- Finger-turned cap that opens or shuts a small air inlet on a vacuum pump. 2,000 a year.
- It screws onto a plastic valve body. Distances run back from the flat end of the body's nozzle.
- Nozzle: 0.4 mm orifice, ringed by an O-ring that stands 0.3 mm proud. Shut means the cap bears on the nozzle's end.
- M14×1 male thread from 0.4 to 7.1 mm.
- Friction O-ring, 1.5 mm cord in a 14 mm groove, centred at 10.3 mm; squeeze it by a tenth.
- A 16.5 mm land ends at 12.1 mm, with a 15.6 mm neck behind it, then a wide shoulder at 14.3 mm.
- Three quarters of a turn must open it fully. It must stop there and not come off in use.
- Turning torque is estimated at up to 120 N mm.
- Room air, water and ethanol vapour.

Three quarters of a turn on a 1 mm pitch lifts the cap by 0.75 mm. An inward lip of 15.9 mm diameter sits that far behind the land when the valve is shut, and meets it when fully open. To assemble the cap, the lip snaps over the 16.5 mm land, a stretch of 16.5 / 15.9, or about 4%. Polypropylene takes that, and stands water and ethanol. The cap is moulded on an unscrewing core.

The 16.7 mm skirt leaves 1.35 mm for the 1.5 mm friction ring, a squeeze of a tenth, so the cap stays where it is set.

Air enters through a 1.5 mm side hole. Its area is 14 times that of the 0.4 mm orifice, so the orifice alone sets the flow.

At 21 mm across, the cap needs about 120 / 10.5 = 11 N at the rim. Twelve flutes give grip. They start 7 mm up, above the skirt, whose wall is only about 2.1 mm.

CAD program (CadQuery, mm):

```python
"""Ballast cap.

z = 0 is the cap's open end. With the valve shut, the nozzle's end is at z = 14, and the brief's distances run down from there.
grip_l and nose_z place the valve body's shoulder and nozzle end from the body's own origin.
"""

import cadquery as cq

grip_l = 16
cap_d = 21
cap_l = 16
cap_thread = (14, 1)
nose_z = 30.3

cap_z = grip_l + 0.3
skirt_d = 16.7
skirt_l = 5.8
flutes = 12
vent_d = 1.5
lip_r = 7.95
lip_h = 1.15
cap_ceiling = nose_z - cap_z
vent_z = cap_ceiling - 1
cap_room = [(0, 0), (skirt_d / 2, 0), (lip_r, 0.7), (lip_r, lip_h - 0.15), (skirt_d / 2 + 0.03, lip_h + 0.05), (skirt_d / 2 - 0.03, skirt_l),
            (cap_thread[0] / 2, skirt_l), (cap_thread[0] / 2, cap_ceiling), (0, cap_ceiling)]

cap = (
    cq.Workplane("XZ")
    .polyline([(0, 0), (cap_d / 2, 0), (cap_d / 2 - 0.3, cap_l), (0, cap_l)])
    .close()
    .revolve(360, (0, 0), (0, 1))
    .faces(">Z")
    .edges()
    .fillet(0.8)
)

flute = cq.Solid.makeCone(1.6, 1.8, cap_l - 7)
cap = cap.cut(
    cq.Workplane("XY", origin=(0, 0, 7))
    .polarArray(cap_d / 2 + 0.5, 15, 360, flutes)
    .eachpoint(lambda loc: flute.moved(loc), useLocalCoordinates=True)
)

cap = cap.cut(cq.Workplane("XZ").polyline(cap_room).close().revolve(360, (0, 0), (0, 1)))

# side hole for the air, toward -Y
cap = cap.cut(cq.Workplane("XZ", origin=(0, 0, vent_z)).circle(vent_d / 2).extrude(cap_d))

result = cap
```
